Each year 900 of these parts join a robot's carbon upper arm to its drive. With the origin where the arm's axis x crosses the shoulder axis z, the tube, 40 mm outside and 36 mm inside, with an insulating inner ply that keeps carbon from aluminium, starts at x 40; the drive's flange, with a 0.15 mm friction shim on it (coefficient 0.5), presents its face at z 42.85 and has a 16 mm pilot bore 8 mm deep and, on a 30 mm circle, a 6 mm dowel hole toward the tube and seven M6 threads at 45° steps; a steel ring, 19 mm inside, 41 mm outside and 4 mm thick, lies under the screws' heads; a sealing ring for a 50 mm shaft runs at z 36 to 40, and a snap-in cap closes the other end at z −26. The elbow lies 350 mm out, the drive's 188 Nm reverses at every pick, the part swings with the arm and so must be light, and it is wiped with a damp cloth.

The arm's moment has to turn a right angle here, from tube to flange, so the metal goes into that corner. From z 4 to the flange face the body is solid but for its screw and dowel holes, 39 mm deep, and the collar blends into it with a 3 mm radius. The rest is a 42 mm bore, 30 mm deep, for screw heads and cap, with a groove for the cap's snap.

Investment casting in A356 would give this shape with little machining, but it is too weak at the spigot's root, as the next paragraph shows. So the hub is milled from solid 7075-T6, which costs more; cutters reach all its faces. It weighs 393 g, 5% more than the casting would. Damp attacks 7075 more readily than A356, so the finished hub gets a trivalent chromium conversion coat, which is too thin to alter its fits and a good ground for the glue. The outside is 50 mm, to suit the seal.

For the tube there is a 35.7 mm spigot, 70 mm long, which leaves 0.15 mm all round for glue. Its hollow widens from 18 to 31 mm, so it is thick at the root and supple at the tip. At the tube's start the moment is 188/0.35 × 0.31 = 166 Nm, or 42 MPa. The 3 mm radius between spigot and collar raises that about 1.6 times, to 67 MPa, at every reversal, and cast A356-T6 bears only about 60 MPa over 500 million of them. So a cast hub could crack here in time; 7075-T6 bears about 160 MPa, 2.4 times what comes.

Seven long M6 screws at 10 kN hold 70 kN × 0.5 × 15 mm = 525 Nm by friction. The steel ring spreads their pull to 92 MPa on the aluminium; the bare heads would press 226 MPa into it, which 7075-T6 would bear too, but the screws' length allows for the ring: without it they would run 4 mm deeper and jam in the drive's blind threads. The dowel only sets the angle.

The model, in build123d:

```python
"""Hub, milled from solid 7075-T6: cast A356 would tire at the spigot's root."""

import math
from build123d import *

CLEAR = {3: 3.4, 4: 4.5, 5: 5.5, 6: 6.6, 8: 9, 10: 11, 12: 13.5}
LEAD_IN = 0.5
PIN_GRIP = 0.02
FLANGE_Z = 43
HUB_D, HUB_BORE, HUB_END = 50, 42, -26
HUB_FLOOR = 4  # solid from here to the flange
HUB_PILOT = 16
HUB_PILOT_T = 7
HUB_SCREW_R = 15
HUB_DOWEL = (6, 12)
SHIM = (HUB_PILOT + 0.2, 41, 0.15)
HUB_FACE = FLANGE_Z - SHIM[2]
COLLAR_D = 44
COLLAR_END = 38
COLLAR_FILLET = 3
TUBE_FROM = 40
SPIGOT_D = 35.7
HUB_SPIGOT, HUB_CORE, SPIGOT_FILLET = 70, (18, 31), 3
CAP_GROOVE = (12.5, 15.5)


def polar(radius, angle):
    return radius * math.cos(math.radians(angle)), radius * math.sin(math.radians(angle))


def circle_of(radius, count, start=0, about=(0, 0)):
    return [(about[0] + x, about[1] + y) for x, y in (polar(radius, start + 360 * k / count) for k in range(count))]


HUB_DOWEL_AT, *HUB_SCREWS = circle_of(HUB_SCREW_R, 8)
UP, DOWN = (Align.CENTER, Align.CENTER, Align.MIN), (Align.CENTER, Align.CENTER, Align.MAX)


def section(profile):
    """Half section of a turned piece from (diameter, z) points; a third number is the radius of the arc that ends there, positive anticlockwise."""
    with BuildSketch(Plane.XZ) as sketch:
        with BuildLine():
            for a, b in zip(profile, profile[1:] + profile[:1]):
                if len(b) > 2:
                    RadiusArc((a[0] / 2, a[1]), (b[0] / 2, b[1]), -b[2])
                else:
                    Line((a[0] / 2, a[1]), (b[0] / 2, b[1]))
        make_face()
    return sketch.sketch


def ring_profile(bore, outside, z0, z1, edge=0):
    if not edge:
        return [(bore, z0), (outside, z0), (outside, z1), (bore, z1)]
    return [(bore + 2 * edge, z0), (outside - 2 * edge, z0), (outside, z0 + edge), (outside, z1 - edge), (outside - 2 * edge, z1),
            (bore + 2 * edge, z1), (bore, z1 - edge), (bore, z0 + edge)]


def top(points, z):
    """Places on a face that looks up."""
    return [Pos(x, y, z) for x, y in points]


def under(points, z):
    """Places on a face that looks down."""
    return [Pos(x, y, z) * Rot(180, 0, 0) for x, y in points]


def facing(point, way):
    return Plane(point, z_dir=way).location


def holes(places, d, depth):
    with Locations(*places):
        Cylinder(d / 2, depth, align=DOWN, mode=Mode.SUBTRACT)


def seat(places, d, depth):
    """A bore with its lead-in chamfer."""
    holes(places, d, depth)
    with Locations(*places):
        Cone(d / 2, d / 2 + LEAD_IN, LEAD_IN, align=DOWN, mode=Mode.SUBTRACT)


HUB_TIP = TUBE_FROM + HUB_SPIGOT


def hub_form():
    with BuildPart() as p:
        revolve(section(ring_profile(0, HUB_D, HUB_END, HUB_FACE)), Axis.Z)
        with Locations(Rot(0, 90, 0)):
            Cylinder(COLLAR_D / 2, COLLAR_END, align=UP)
            fillet(p.edges().filter_by(GeomType.BSPLINE), COLLAR_FILLET)
            Cylinder(SPIGOT_D / 2, HUB_TIP, align=UP)
        fillet(p.edges().filter_by(GeomType.CIRCLE).filter_by(lambda e: abs(2 * e.radius - SPIGOT_D) < 0.01).sort_by(Axis.X)[0], SPIGOT_FILLET)
        chamfer(p.edges().sort_by(Axis.X)[-1], LEAD_IN)
    return p.part


def spigot_core():
    """The tapered hollow that leaves the hub's spigot thick at its root and supple at its tip."""
    with BuildPart() as p:
        with Locations(facing((HUB_D / 2, 0, 0), (1, 0, 0))):
            Cone(HUB_CORE[0] / 2, HUB_CORE[1] / 2, HUB_TIP - HUB_D / 2, align=UP)
    return p.part


with BuildPart() as p:
    add(hub_form())
    chamfer(p.edges().sort_by(Axis.Z)[-1], LEAD_IN)
    with Locations((0, 0, HUB_FACE)):
        Cylinder((HUB_PILOT - 0.03) / 2, HUB_PILOT_T, align=UP)
    chamfer(p.edges().sort_by(Axis.Z)[-1], LEAD_IN)
    holes(under([(0, 0)], HUB_END), HUB_BORE, HUB_FLOOR - HUB_END)
    holes(under([(0, 0)], HUB_END + CAP_GROOVE[0]), HUB_BORE + 1, CAP_GROOVE[1] - CAP_GROOVE[0])
    add(spigot_core(), mode=Mode.SUBTRACT)
    holes(top(HUB_SCREWS, HUB_FACE), CLEAR[6], HUB_FACE - HUB_FLOOR)
    seat(top([HUB_DOWEL_AT], HUB_FACE), HUB_DOWEL[0] - PIN_GRIP, HUB_FACE - HUB_FLOOR)

result = p.part
```
